We need a removable cover for the electronics under the chin of an indoor blimp. It also carries the power switch and a range sensor that looks down.

Take the point where the switch's axis meets the skin as datum, x aft along the chin.

- The chin is round across, with a radius of about 93 mm at x -50 and 125 mm at x 20.
- The equipment tray's opening is 53 mm wide and ends at x 14. Round it lies a flange 6.9 mm wide, whose face stands 1.1 mm outside the skin.
- The tray has M2 threaded inserts at x 0, 23.5 mm to each side, level with the skin, in the flat ends of 7 mm bosses on the opening's side walls.
- A battery door ends at x -51.
- Switch, at x 0: neck 10, bezel 15, held by a nut.
- Sensor, at x -32: neck 16, bezel 32, 4 g.

A thumb presses the switch before every show. Keep it light. 30 a year.

The cover follows the chin as a shell only 0.9 mm thick, because its curve gives it stiffness.

- It runs from x -50.5 to 19.9 and is 64.8 mm wide. That leaves 0.5 mm to the battery door and laps the flange by about 5.9 mm, so a thumb on the switch presses the shell onto the flange.
- Two pads of 5 mm reach through to the inserts. They take the screws' clamping force, which would otherwise bend the shell. The screws also locate the cover: in the pads' 2.4 mm holes it can shift by 0.2 mm, less than the gap to the battery door. They stand in line with the switch, one on each side.
- Switch and sensor have flat bezels, and the chin is curved. Each therefore sits in a flat-faced collar 4 mm deep, with 3 mm round the neck. The bores are 10.3 and 16.3 mm.

Sintered PA12 gives the double-curved shell, collars and pads in one piece. At 30 a year a mould would not pay.

The part in CadQuery (millimetres):

```python
"""Chin plate."""

import math
import cadquery as cq

HULL = [(240, 260, 172), (300, 273, 203), (375, 288, 233), (465, 300, 261), (590, 313, 290), (740, 324, 314), (920, 335, 334),
        (1130, 344, 344), (1370, 347, 335), (1630, 349, 307), (1900, 356, 264), (2190, 346, 223), (2430, 319, 184), (2625, 281, 148)]
HEAVY_FILM = 0.26
BOND = 0.05  # layer of polyurethane adhesive under whatever is stuck to the film; it peels at 2 N/mm
BEAK = [(1, 223, 9), (4, 223, 21), (12, 224, 39), (30, 226, 59), (50, 225, 72), (70, 224, 82), (95, 222, 91), (120, 223, 99),
        (145, 227, 110), (170, 234, 125), (195, 244, 143), (220, 254, 160), HULL[0], (250, 263, 177)]
CREASE_ANGLE, CREASE_WIDTH, CREASE_DEPTH, CREASE_FROM, CREASE_TO = 66, 13, 6, 105, 232  # between forehead and jaw
CHIN = cq.Location((150, 0, 115), (0, 1, 0), 17)  # x runs aft along the chin, z into the beak
SENSOR = (-32, 16)
SWITCH = (0, 10)
COLLAR_WIDE = 3
COLLAR_DEEP = 4
WALL = 0.9
BOARD_TO, BOARD_WIDE = 14, 53
ROOM_ROUND = 1.5
PLATE_FROM, PLATE_SCREW_X, COVER_LAP = -50.5, 0, 5
COVER_SCREW_Y = 23.5
COVER_PAD_D = 5
COVER_PAD = 3.2
CLEAR = 2.4
GLUE_PLAY = 0.3


def ring_at(x, rings):
    """Height of the centre and radius at x."""
    a, b = next((a, b) for a, b in zip(rings, rings[1:]) if x <= b[0] or b is rings[-1])
    return tuple(p + (q - p) * (x - a[0]) / (b[0] - a[0]) for p, q in zip(a[1:], b[1:]))


def polar(length, angle):
    return length * math.cos(math.radians(angle)), length * math.sin(math.radians(angle))


def beak_rows():
    """Rows (x, z, r, slope of the side) at even steps along a smooth curve through BEAK."""
    curve = cq.Edge.makeSpline([cq.Vector(x, r, z) for x, z, r in BEAK])
    rows = []
    for k in range(31):
        p, t = curve.positionAt(k / 30), curve.tangentAt(k / 30)
        rows.append((p.x, p.z, p.y, math.atan2(t.y, t.x)))
    return rows


ROWS = beak_rows()


def beak_body(inset=0.0):
    """The beak as a solid, inset from the middle of its film."""
    sections = []
    for x, z, r, slope in ROWS:
        share = min(max((x - CREASE_FROM) / (CREASE_TO - CREASE_FROM), 0), 1)
        points = []
        for a in range(-180, 180, 10):
            crease = CREASE_DEPTH * math.sin(math.pi * share) ** 2 * math.exp(-((abs(a) - CREASE_ANGLE) / CREASE_WIDTH) ** 2)
            up, y = polar(r - crease - inset * math.cos(slope), a)
            points.append(cq.Vector(x + inset * math.sin(slope), y, z + up))
        edge = cq.Edge.makeSpline(points, periodic=True, parameters=list(range(37)))
        sections.append(cq.Wire.assembleEdges([edge]))
    return cq.Solid.makeLoft(sections)


def chin_depth(x, y=0.0):
    """Where the middle of the chin's film lies, along z of CHIN."""
    rings = [row[:3] for row in ROWS]
    z = 0.0
    for _ in range(20):
        px, py, pz = (CHIN * cq.Location((x, y, z))).toTuple()[0]
        centre, r = ring_at(px, rings)
        z += 0.8 * (math.hypot(py, pz - centre) - r)
    return round(z, 1)


def chin(lift):
    """The beak as a solid in the axes of CHIN, out to that far above the middle of its film."""
    return beak_body(-lift).moved(CHIN.inverse)


FLANGE_LIFT = HEAVY_FILM / 2 + BOND
COVER_LIFT = FLANGE_LIFT + WALL + BOND


def collar_face(x):
    """Where a fitting's bezel lies, along z of CHIN."""
    return round(chin_depth(x) - COVER_LIFT - WALL - 0.8, 1)


def collar(x, neck):
    return cq.Workplane("XY", origin=(x, 0, collar_face(x))).circle(neck / 2 + COLLAR_WIDE).extrude(COLLAR_DEEP)


def collar_bore(x, neck):
    r = (neck + GLUE_PLAY) / 2
    return (
        cq.Workplane("XZ", origin=(x, 0, collar_face(x)))
        .polyline([(0, 0), (r + 0.3, 0), (r, 0.3), (r, COLLAR_DEEP + 2), (0, COLLAR_DEEP + 2)])
        .close()
        .revolve()
    )


def cover_rods(d):
    """Rods from where the cover's two pads land on the tray's inserts."""
    return (
        cq.Workplane("XY", origin=(PLATE_SCREW_X, 0, chin_depth(PLATE_SCREW_X, COVER_SCREW_Y)))
        .pushPoints([(0, -COVER_SCREW_Y), (0, COVER_SCREW_Y)])
        .circle(d / 2)
        .extrude(-COVER_PAD)
    )


def cover():
    """A shell that lies on the tray's flange, located by the screws through its two pads."""
    grow = WALL + COVER_LAP
    return (
        cq.Workplane("XY", origin=(PLATE_FROM, 0, -8))
        .box(BOARD_TO + grow - PLATE_FROM, BOARD_WIDE + 2 * grow, 30, centered=(False, True, False))
        .edges("|Z and >X")
        .fillet(ROOM_ROUND + grow)
        .intersect(cq.Workplane(obj=chin(COVER_LIFT + WALL)))
        .cut(cq.Workplane(obj=chin(COVER_LIFT)))
        .union(cover_rods(COVER_PAD_D))
        .cut(cover_rods(CLEAR))
    )


result = cover()
for x, neck in (SENSOR, SWITCH):
    result = result.union(collar(x, neck)).cut(collar_bore(x, neck))
```
